Please design the fixed, internally toothed body of a strain wave reducer; 3,000 a year. Datum z = 0 is the robot's seat, with z towards the output.

- Robot: 82 H7 bore ahead of the seat, six M5 on a 94.5 circle.
- Motor adapter: face at z = -14.5, recess 67 H7 and 4 deep, six M5 midway between those. A 1.5 mm O-ring of 70 fitted bore seals it.
- Bearing ring: face at z = 14.5, 77 across, with a 64.59 spigot back to z = 8. Twelve M3 screws on a 70 circle reach z = 9.
- Flexible cup: 200 involute teeth, module 0.3, 14.5 degrees, shift 5.25, 0.15 thicker than standard, tips 63.5 across, z = -17 to -6. A cam lifts them 0.3 at two opposite places and draws them in 0.3 between.

It needs 202 teeth. Peak torque is 373 N m. Stay within 120 across.

The wide flange and slim barrel would waste most of a solid blank, so the body is sand cast in ductile iron. Spigot and tooth bore are turned in one chucking to keep them concentric.

The tooth tips are 63.3 across. The lifted cup meshes 0.4 deep, and clears them by 0.2 where it is drawn in. Roots at 64.2 leave 0.05 beyond the cup's tips. The teeth run from z = -4.5 to -17.5, past both ends of the cup's. Their tips are rounded to R0.3 to lead loaded teeth in.

Ahead of the teeth the bore opens to 64.6. That receives the bearing ring's spigot and lets a broach pass right through, which is worth its cost at 3,000 a year.

The 107 flange leaves 3.35 of metal outside the 5.8 clearance holes. Six plain holes serve the robot and six tapped ones the adapter. The M3 threads are 7 deep, for 5.5 of screw. The O-ring's groove is 1.15 deep.

The model, in FreeCAD:

```python
"""Circular spline."""

import FreeCAD as App
import Part
from FreeCAD import Vector
from math import acos, cos, pi, radians, sin, sqrt, tan

FLANGE_D, FLANGE_T = 107, 14.5
SPIGOT_D, SPIGOT_Z = 82, 6.5  # h7, centres the unit in the robot
BARREL_D, BODY_Z = 77, 14.5
PILOT_D, PILOT_Z = 67, -17.5  # h7, for the motor adapter's 67 H7 recess
BODY_BORE = 64.6
RING_TEETH_Z = -4.5  # the teeth run from here to the pilot's end
MOUNT_PCD, MOUNT_N = 94.5, 6  # six plain and six tapped holes in turn, for M5
MOUNT_HOLE, MOUNT_MOUTH = 5.8, 6.6  # ISO 273 coarse clearance for M5, and the chamfer at its mouth
ADAPTER_ORING_D = 70
ADAPTER_GROOVE_W, ADAPTER_GROOVE_H = 2, 1.15
MODULE, PRESSURE_ANGLE, SHIFT = 0.3, 14.5, 5.25
TOOTH_PLUS = 0.15  # the cup's teeth and the ring's gaps are so much wider than the standard rack's
FLANK_BULGE = 0.005  # and the gaps by this again, for the bulge of the cup's hobbed flanks
RING_TEETH = 202
RING_TIP_D = 63.3
RING_ROOT_D = 64.2
RING_TIP_R = 0.3  # the ring's tips are round, and lead the cup's teeth in when the load has wound them back
SCREW_PCD = 70
HOUSING_SCREW_N = 12
BODY_THREAD_L, BODY_DRILL_L, SCREW_MOUTH = 7, 9, 3.3
THREADS = {3: (0.5, 2.5, 3.4, 5.5, 2.5), 5: (0.8, 4.2, 5.5, 8.5, 4), 6: (1, 5, 6.6, 10, 5)}
AXIS = Vector(0, 0, 1)


def C(size):
    """A chamfer on a corner of a section."""
    return "chamfer", size


def R(size):
    """A radius on a corner of a section."""
    return "radius", size


BODY_OUTSIDE = [(BARREL_D, BODY_Z, C(0.2)), (BARREL_D, SPIGOT_Z, R(0.5)), (SPIGOT_D, SPIGOT_Z, C(0.3)), (SPIGOT_D, 0, R(0.5)),
                (FLANGE_D, 0, C(0.8)), (FLANGE_D, -FLANGE_T, C(0.5)), (PILOT_D, -FLANGE_T, R(0.5)), (PILOT_D, PILOT_Z, C(0.3))]
BODY_INSIDE = [(BODY_BORE, BODY_Z, C(0.4)), (BODY_BORE, RING_TEETH_Z + 0.7), (RING_TIP_D, RING_TEETH_Z), (RING_TIP_D, PILOT_Z, C(0.3))]


def outline(corners):
    """The edges of a closed outline through points, each with its chamfer or radius if it has one; the closing line comes last."""
    turns = []
    for i, (point, *edge) in enumerate(corners):
        back = (corners[i - 1][0] - point).normalize()
        ahead = (corners[(i + 1) % len(corners)][0] - point).normalize()
        start, end, shape = point, point, None
        for kind, size in edge:
            if kind == "chamfer":
                start, end = point + back * size, point + ahead * size
                shape = Part.LineSegment(start, end).toShape()
            else:
                half = back.getAngle(ahead) / 2
                start, end = point + back * (size / tan(half)), point + ahead * (size / tan(half))
                middle = point + (back + ahead).normalize() * (size / sin(half) - size)
                shape = Part.Arc(start, middle, end).toShape()
        turns.append((start, end, shape))
    edges = []
    for i, (start, end, shape) in enumerate(turns):
        if shape:
            edges.append(shape)
        edges.append(Part.LineSegment(end, turns[(i + 1) % len(turns)][0]).toShape())
    return edges


def section(outside, inside=()):
    """The half section of a turned piece, in the XZ plane."""
    corners = [*outside, *reversed(inside)]
    return Part.Face(Part.Wire(outline([(Vector(d / 2, 0, z), *edge) for d, z, *edge in corners])))


def turned(face):
    """A half section turned about the Z axis."""
    return face.revolve(Vector(0, 0, 0), AXIS, 360)


def tooth_outline(teeth, inner_d, outer_d, plus=TOOTH_PLUS):
    """The corners of a ring of outward teeth, one of them on +x; so short a flank is straight within 0.004."""
    alpha = radians(PRESSURE_ANGLE)

    def half_angle(d):
        roll = acos(MODULE * teeth * cos(alpha) / d)
        return (pi / 2 + 2 * SHIFT * tan(alpha) + plus / MODULE) / teeth + tan(alpha) - alpha - tan(roll) + roll

    flanks = [(inner_d, -1), (outer_d, -1), (outer_d, 1), (inner_d, 1)]
    turns = [(d / 2, 2 * pi * k / teeth + side * half_angle(d)) for k in range(teeth) for d, side in flanks]
    return [Vector(r * cos(a), r * sin(a), 0) for r, a in turns]


def ring_gaps():
    """The gaps between the ring's teeth, as one outline that closes just inside the bore."""
    root_r = RING_ROOT_D / 2

    def at_root(tip, outer):
        """The point where a flank meets the root circle."""
        flank = (outer - tip).normalize()
        along = tip.dot(flank)
        return tip + flank * (sqrt(along ** 2 - tip.dot(tip) + root_r ** 2) - along)

    outer_1, tip_1, tip_2, outer_2 = tooth_outline(RING_TEETH, RING_TIP_D - 0.02, RING_ROOT_D + 0.04, TOOTH_PLUS + FLANK_BULGE)[2:6]
    start, end = at_root(tip_1, outer_1), at_root(tip_2, outer_2)
    root = Part.Arc(Vector(start.x, -start.y, 0), Vector(root_r, 0, 0), start).toShape()
    tooth = outline([(start,), (tip_1, R(RING_TIP_R)), (tip_2, R(RING_TIP_R)), (end,)])[:-1]
    edges = [edge.rotated(Vector(0, 0, 0), AXIS, 360 * k / RING_TEETH) for k in range(RING_TEETH) for edge in [root, *tooth]]
    return Part.Face(Part.Wire(edges)).translated(Vector(0, 0, PILOT_Z))


def blind_thread(size, thread_l, drill_l, mouth):
    """The half section of a blind tapped hole, with the point of its 140 degree drill."""
    core = THREADS[size][1]
    return section([(0, 0), (mouth, 0), (size, (size - mouth) / 2), (size, -thread_l), (core, -thread_l), (core, -drill_l), (0, -drill_l - core / 2 * tan(radians(20)))])


def flange_hole(size, mouth):
    """The half section of a hole through the flange, with a 90 degree countersink at both ends."""
    sink = (mouth - size) / 2
    return section([(0, 0), (mouth, 0), (size, -sink), (size, sink - FLANGE_T), (mouth, -FLANGE_T), (0, -FLANGE_T)])


def on_circle(shape, pcd, count, start=0):
    """Copies of a shape, evenly spaced on a pitch circle."""
    first = shape.translated(Vector(pcd / 2, 0, 0))
    return [first.rotated(Vector(0, 0, 0), AXIS, start + 360 * k / count) for k in range(count)]


blank, gaps = section(BODY_OUTSIDE, BODY_INSIDE), ring_gaps()
tapped = turned(blind_thread(3, BODY_THREAD_L, BODY_DRILL_L, SCREW_MOUTH))
body = turned(blank)

holes = on_circle(turned(flange_hole(MOUNT_HOLE, MOUNT_MOUTH)), MOUNT_PCD, MOUNT_N)
holes += on_circle(turned(flange_hole(5, MOUNT_MOUTH)), MOUNT_PCD, MOUNT_N, 180 / MOUNT_N)
holes += on_circle(tapped.translated(Vector(0, 0, BODY_Z)), SCREW_PCD, HOUSING_SCREW_N)
body = body.cut(holes)

groove_base = Vector(0, 0, -FLANGE_T)
groove = Part.makeCylinder(ADAPTER_ORING_D / 2 + ADAPTER_GROOVE_W, ADAPTER_GROOVE_H, groove_base)
groove = groove.cut(Part.makeCylinder(ADAPTER_ORING_D / 2, ADAPTER_GROOVE_H, groove_base))
body = body.cut(groove)
body = body.cut(gaps.extrude(Vector(0, 0, -PILOT_Z)))

result = body
Part.show(result)
```
